In a rotary evaporator's head, a sprung pin is pressed into the spindle to stop it while a nut is tightened. This part guides the pin's inner end. Distances are from the spindle axis, along the pin.

- The pin is 5 mm across and slides 4 mm. The housing supports its outer end at 57 mm.
- Its shoulder, 6.4 mm across, rests at 35 mm and must be stopped at 31 mm.
- The return spring, 8 mm outside, bears on the same face with up to 4 N.
- The housing's wall, 5 mm thick, runs beside the pin, its inner face 41.6 mm from the pin's axis. It is free from 25 to 52 mm. It leans by 1° about the pin's direction.
- The opposite wall's inner face is 9.1 mm from the pin's axis. It leans by 1° the other way.
- The drive belt reaches out to 23.5 mm.
- Allow 30 N of thumb push, and 3 N·m of hand torque on the spindle, which the pin meets at 22 mm.
- It stays dry inside the housing. Plan on 3,000 a year.

The pin needs a hole and a stop 41.6 mm away from the wall that carries them. The opposite wall is nearer, but there a 3 mm foot and a 3 mm bend radius would leave only 9.1 - 6 = 3.1 mm of flat beside the pin's axis, and the spring needs 4 mm. An angle bracket on the far wall does both: laser-cut from 3 mm S355, bent once and zinc-plated.

The upright leg stands from 28 to 31 mm, 4.5 mm clear of the belt. Its top ends 1.7 mm short of the opposite wall. Its outer face is the spring's seat and the shoulder's stop.

Two loads bend it, both 38.6 mm above the foot. The thumb pushes across the thin way: 30 x 38.6 / (24 x 3² / 6) = 32 MPa. The spindle's torque gives 3,000 / 22 = 136 N on the pin's tip, which levers to 136 x 35 / 27.5 = 173 N at the guide. That acts along the 24 mm width: 173 x 38.6 / (3 x 24² / 6) = 23 MPa.

The 5.3 mm hole is 0.8 mm off the bracket's middle, because the wall it stands on leans by 1°.

The foot points outward, away from the belt. Two M3 threads in it take screws from outside the housing, and 3 mm of steel gives them six turns.

The model, in OpenSCAD:

```openscad
// Lock guide. x runs along the pin, from the spindle axis; z is square to the housing's
// leaning wall, from its outside, so the foot lies on the wall's inner face at z = SEAT_WALL.

$fn = 96;
eps = 0.5;

STEEL_T = 3;
HEAD_HALF = 31;
HEAD_BACK = 78;
HEAD_DRAFT = 1;
SEAT_WALL = 5;
LOCK_Z = 17;
LOCK_GUIDE_X = 31;
LOCK_SCREWS = [for (y = [-6, 6]) [43, y]];

// Where the pin's axis meets the leg's inner face; the axis runs parallel to the wall
x = LOCK_GUIDE_X - STEEL_T;
y = HEAD_BACK - HEAD_BACK * cos(HEAD_DRAFT) - (LOCK_Z + HEAD_HALF) * sin(HEAD_DRAFT);
z = (LOCK_Z + HEAD_HALF) * cos(HEAD_DRAFT) - HEAD_BACK * sin(HEAD_DRAFT);

function arc(centre, r, from, to, steps = 24) =
    [for (i = [0:steps])
        let (a = from + (to - from) * i / steps)
        centre + r * [cos(a), sin(a)]];

// The section of the bent sheet, with inside radius STEEL_T
module strip() {
    top = z + 7;
    end = LOCK_SCREWS[0][0] + 6;
    bend = [x + 2 * STEEL_T, SEAT_WALL + 2 * STEEL_T];
    polygon(concat(
        [[x, top]],
        arc(bend, 2 * STEEL_T, 180, 270),
        [[end, SEAT_WALL], [end, SEAT_WALL + STEEL_T]],
        arc(bend, STEEL_T, 270, 180),
        [[x + STEEL_T, top]]
    ));
}

module lock_guide_blank() {
    difference() {
        rotate([90, 0, 0])
            linear_extrude(height = 24, center = true)
                strip();
        translate([x - eps, y, z])
            rotate([0, 90, 0])
                cylinder(d = 5.3, h = STEEL_T + 2 * eps);
    }
}

difference() {
    lock_guide_blank();
    for (p = LOCK_SCREWS)
        translate([p[0], p[1], SEAT_WALL - eps])
            cylinder(d = 3, h = STEEL_T + 2 * eps);
}
```
